- Front half of the left bearing of a drone's tilting camera; it keeps the head in its bracket and shows from the front.
- Datum: tilt axis; x to the aircraft's right, y up, z forward.
- Head: a 5.2 mm journal ends at x -15; beside it a 12 mm disc ends at x -13.6. Both turn through 90° and must stay free.
- Bracket: meets the cap on the plane z 0. It has a 1.6 mm peg, 1.8 long, at x -16.7, y -5.7, and a pilot hole 4.2 deep for a 1.4 x 6 tapping screw at x -16.7, y 4.2.
- Load: the 7 g head, plus knocks in rough landings.
- Yearly need: 100,000.

The cap only has to close a bearing round a light head, so ABS will do, injection moulded in a two-plate mould that opens along z.

It starts at x -13.9, 0.3 clear of the turning disc, and its half bore is 5.5 for the 5.2 journal. The journal's end has 0.3 as well, so nothing clamps the head when the screw is tight.

One screw is enough because the peg takes the other end: it enters a 1.8 hole, 2.5 deep, and stops the cap from turning about the screw. The screw's head sits in a 3.0 counterbore at z 2.6, which leaves 3.4 mm of a 6 mm screw in the bracket's 4.2 hole.

The cap is 15.6 high and 6.2 deep, with front edges rounded to 3.8 and half of a shallow dome on its outer side. Beyond the bore runs a narrow pocket with a cross rib.

The model, in FreeCAD:

```python
"""Cheek cap left."""

import math
import FreeCAD as App
import Part
from FreeCAD import Vector

DRAFT = 1.0
FIT, PLAY = 0.2, 0.3  # clearance of moulded bores; gap between mouldings that pass each other
RIB_DRAFT = 0.6
SMALL_CLEAR = 1.6
SMALL_SINK = 3.0
JOURNAL_D = 5.2
JOURNAL_X = 15
CHEEK_X = (13.9, 19.3)
CHEEK_HALF = 7.8
CHEEK_FRONT = 6.2
DOME_R, DOME = 5.2, 1.7
CHEEK_SCREW, CHEEK_PEG, PEG_D = (16.7, 4.2), (16.7, -5.7), 1.6
SERVO_SHAFT, SERVO_FLATS, SERVO_END = 3.0, 2.0, 18


def tan(degrees):
    return math.tan(math.radians(degrees))


def face(points):
    return Part.Face(Part.makePolygon(points + points[:1]))


def block(x0, x1, y0, y1, tip, root, draft=RIB_DRAFT):
    """A rib or pocket along z that has this outline at its tip and widens toward its root."""
    wires = []
    for z, by in ((tip, 0), (root, abs(root - tip) * tan(draft))):
        wires.append(Part.makePolygon([
            Vector(x0 - by, y0 - by, z),
            Vector(x1 + by, y0 - by, z),
            Vector(x1 + by, y1 + by, z),
            Vector(x0 - by, y1 + by, z),
            Vector(x0 - by, y0 - by, z),
        ]))
    return Part.makeLoft(wires, True, True)


def pin(at, d, tip, root, draft=RIB_DRAFT):
    """A boss or hole along z, d across at its tip and widening toward its root."""
    base, way, length = Vector(*at, tip), Vector(0, 0, root - tip), abs(root - tip)
    if draft:
        return Part.makeCone(d / 2, d / 2 + length * tan(draft), length, base, way)
    return Part.makeCylinder(d / 2, length, base, way)


def rod(start, way, d, length):
    return Part.makeCylinder(d / 2, length, start, way)


def along(profile, y0, y1):
    """A front profile (x, z), drawn out along y."""
    return face([Vector(x, y0, z) for x, z in profile]).extrude(Vector(0, y1 - y0, 0))


def cheek(depth, radius):
    """Half of the right cheek with its dome, from the split plane forward."""
    x = CHEEK_X[0] - 0.5
    top = CHEEK_HALF - depth * tan(2)
    side = face([
        Vector(x, -CHEEK_HALF, 0),
        Vector(x, CHEEK_HALF, 0),
        Vector(x, top, depth),
        Vector(x, -top, depth),
    ])
    half = side.extrude(Vector(7, 0, 0))
    corners = [e for e in half.Edges if e.BoundBox.XLength > 1 and e.CenterOfMass.z > depth / 2]
    half = half.makeFillet(radius, corners)

    lean = 8 * tan(DRAFT)
    half = half.common(along([(CHEEK_X[0], 0), (CHEEK_X[1], 0), (CHEEK_X[1] - lean, 8), (CHEEK_X[0] + lean, 8)], -9, 9))

    foot, rim, height = CHEEK_X[1] - 0.3, DOME_R + 0.2, DOME + 0.3
    r = (rim ** 2 + height ** 2) / (2 * height)
    middle = math.asin(rim / r) / 2
    crown = Vector(foot + height, 0, 0)
    centre, edge = Vector(foot, 0, 0), Vector(foot, rim, 0)
    arc = Part.Arc(crown, Vector(crown.x - r + r * math.cos(middle), r * math.sin(middle), 0), edge)
    outline = Part.Wire([
        arc.toShape(),
        Part.LineSegment(edge, centre).toShape(),
        Part.LineSegment(centre, crown).toShape(),
    ])
    dome = Part.Face(outline).revolve(Vector(0, 0, 0), Vector(1, 0, 0), 180)
    return half.fuse(dome).removeSplitter()


def cheek_seats():
    """The journal's bore, and a pocket with a cross rib. The pocket is for the servo's shaft in the right cap; in this left one it stays empty."""
    half, rib = (SERVO_SHAFT + FIT) / 2, (JOURNAL_X + SERVO_END + PLAY) / 2
    pocket = block(JOURNAL_X, SERVO_END + PLAY, -half, half, 4.5, -1)
    pocket = pocket.cut(block(rib - 0.6, rib + 0.6, -3, 3, SERVO_FLATS / 2, 5))
    return [rod(Vector(1, 0, 0), Vector(1, 0, 0), JOURNAL_D + PLAY, JOURNAL_X + PLAY - 1), pocket]


def build_cheek_cap():
    cap = cheek(CHEEK_FRONT, 3.8)  # only the right cap stands off to clamp the servo's shaft; this one closes on the plane z 0
    for seat in cheek_seats():
        cap = cap.cut(seat)
    cap = cap.cut(pin(CHEEK_SCREW, SMALL_SINK, 2.6, CHEEK_FRONT + 1))
    cap = cap.cut(pin(CHEEK_SCREW, SMALL_CLEAR, -1, 4, 0))
    cap = cap.cut(pin(CHEEK_PEG, PEG_D + FIT, 2.5, -1))  # takes the bracket's peg
    return cap.removeSplitter()


piece = build_cheek_cap()

result = piece.mirror(Vector(0, 0, 0), Vector(1, 0, 0))
Part.show(result)
```
